Floor of a driverless forklift's welded frame; x from the tail, y from the centre line, mm.
- Edge: inside a 12 thick skirt whose outside has corners (−53, 0) R1500, (74, ±474) R130 and (155, ±540) R130, then runs straight to x 1,273. From there to x 1,547 it fits between wheel carriers at y ±360.
- A drive wheel 336 × 120 passes through and turns ±90° about (210, 0). Its gearbox, fitted with it from below through the plate, reaches 192 from that axis.
- Mast foot on top: M20 bolts at (1,305, ±200) and (1,520, ±120), 16 mm dowels at (1,420, ±170). Cylinder screws at (1,345, ±300) are reached from below.
- 860 kg of counterweight, held by M20 rods at (552.5, ±300).
- M12 screws for two feet at (210, ±330); M6 earthing screw at (1,500, 0).
- A scanner's 72 mm window hangs at (1,575, 0).
- Dry halls; 300 a year.

The plate has to locate the mast, hold the counterweight and let the wheel turn. It is S355, 20 thick, so an M20 thread gets its own diameter in depth and needs no nuts below. The outline is cut flat; holes are then drilled, tapped and reamed in a jig.

The wheel sweeps a radius of √(168² + 60²) = 178, and the gearbox that comes up with it reaches 192. So the well has R200, 22 clear of the wheel and 8 clear of the gearbox. A full circle of that size would reach x 10, beyond the plate's rear edge at 12. The well therefore runs out to the tail as a slot 400 wide.

The dowel holes are 15.98, a press fit: the pins stay in the plate and guide the mast onto its bolt holes. Holes of 45 give a key room at the cylinder screws. At the front edge, a notch 22 deep and 114 wide clears the scanner's window.

The part in OpenSCAD (millimetres):

```openscad
// Base plate.

$fn = 96;

SIDES = [-1, 1];  // right, left
CLEAR_M12 = 13.5;
STEER_X = 210;
HALF_WIDTH = 540;
SIDE_T = 12;
BASE_T = 20;
WING_X = 1273;
WELL_W = 400;
HORN_Y = 360;
SLAB_X = 552.5;
TIE_ROD_Y = 300;
FOOT_Y = 330;
EARTH_X = 1500;
TAIL_X = 0;
TAIL_CROWN = 1500;
TAIL_ANGLE = 15;
TAIL_INNER = [74, 130];  // x, radius
TAIL_OUTER = [155, 130];
SOLE_X = [1280, 1547];
SOLE_BOLTS = [for (p = [[1305, 200], [1520, 120]], s = SIDES) [p.x, s * p.y]];
DOWELS = [for (s = SIDES) [1420, s * 340 / 2]];
DOWEL_HOLE = 15.98;
RAM_X = 1345;
RAM_Y = 300;
SCANNER_NOTCH = [1525, 57];
ARC_STEPS = 48;
eps = 0.1;

function unit(v) = v / norm(v);

// A polyline moved to its right.
function shifted(points, distance) =
    let (
        last = len(points) - 1,
        normals = [for (i = [0 : last - 1]) let (d = unit(points[i + 1] - points[i])) [d.y, -d.x]]
    )
    [for (i = [0 : last])
        let (m = normals[max(i - 1, 0)], n = normals[min(i, last - 1)])
        points[i] + (m + n) * distance / (1 + m * n)];

// The arc that rounds corner c between its neighbours a and b.
function rounded(a, c, b, radius) =
    let (
        u = unit(a - c),
        v = unit(b - c),
        half = acos(u * v) / 2,
        centre = c + unit(u + v) * radius / sin(half),
        start = c + u * radius / tan(half) - centre,
        from = atan2(start.y, start.x),
        turn = (u.x * v.y - u.y * v.x < 0 ? 1 : -1) * (180 - 2 * half)
    )
    [for (k = [0 : ARC_STEPS])
        let (t = from + turn * k / ARC_STEPS)
        centre + radius * [cos(t), sin(t)]];

// The tail in plan, from the right side round to the left, moved in by inset.
module tail(inset, front) {
    apex = TAIL_X - TAIL_CROWN * (1 / cos(TAIL_ANGLE) - 1);
    inner_y = (TAIL_INNER[0] - apex) / tan(TAIL_ANGLE);
    points = shifted([
        [front, -HALF_WIDTH],
        [TAIL_OUTER[0], -HALF_WIDTH],
        [TAIL_INNER[0], -inner_y],
        [apex, 0],
        [TAIL_INNER[0], inner_y],
        [TAIL_OUTER[0], HALF_WIDTH],
        [front, HALF_WIDTH]
    ], inset);
    radii = [0, TAIL_OUTER[1], TAIL_INNER[1], TAIL_CROWN, TAIL_INNER[1], TAIL_OUTER[1], 0];
    polygon([
        points[0],
        for (i = [1 : 5])
            each rounded(points[i - 1], points[i], points[i + 1], radii[i] - inset),
        points[6]
    ]);
}

module oblong(x0, x1, y0, y1) {
    translate([x0, y0]) square([x1 - x0, y1 - y0]);
}

module holes(diameter, points) {
    for (p = points) translate(p) circle(d = diameter);
}

module window(x0, x1, y0, y1, radius = 6) {
    offset(r = radius) offset(delta = -radius) oblong(x0, x1, y0, y1);
}

module well() {
    hull()
        for (x = [STEER_X - WELL_W, STEER_X])
            translate([x, 0]) circle(d = WELL_W, $fn = 360);
}

linear_extrude(BASE_T)
    difference() {
        union() {
            tail(SIDE_T, WING_X);
            oblong(WING_X - eps, SOLE_X[1], -HORN_Y, HORN_Y);
        }
        well();
        holes(45, [for (s = SIDES) [RAM_X, s * RAM_Y]]);  // way to the cylinders' foot screws
        holes(20, concat(SOLE_BOLTS, [for (s = SIDES) [SLAB_X, s * TIE_ROD_Y]]));
        holes(CLEAR_M12, [for (s = SIDES) [STEER_X, s * FOOT_Y]]);
        holes(6, [[EARTH_X, 0]]);
        holes(DOWEL_HOLE, DOWELS);
        window(SCANNER_NOTCH[0], SOLE_X[1] + 20, -SCANNER_NOTCH[1], SCANNER_NOTCH[1]);
    }
```
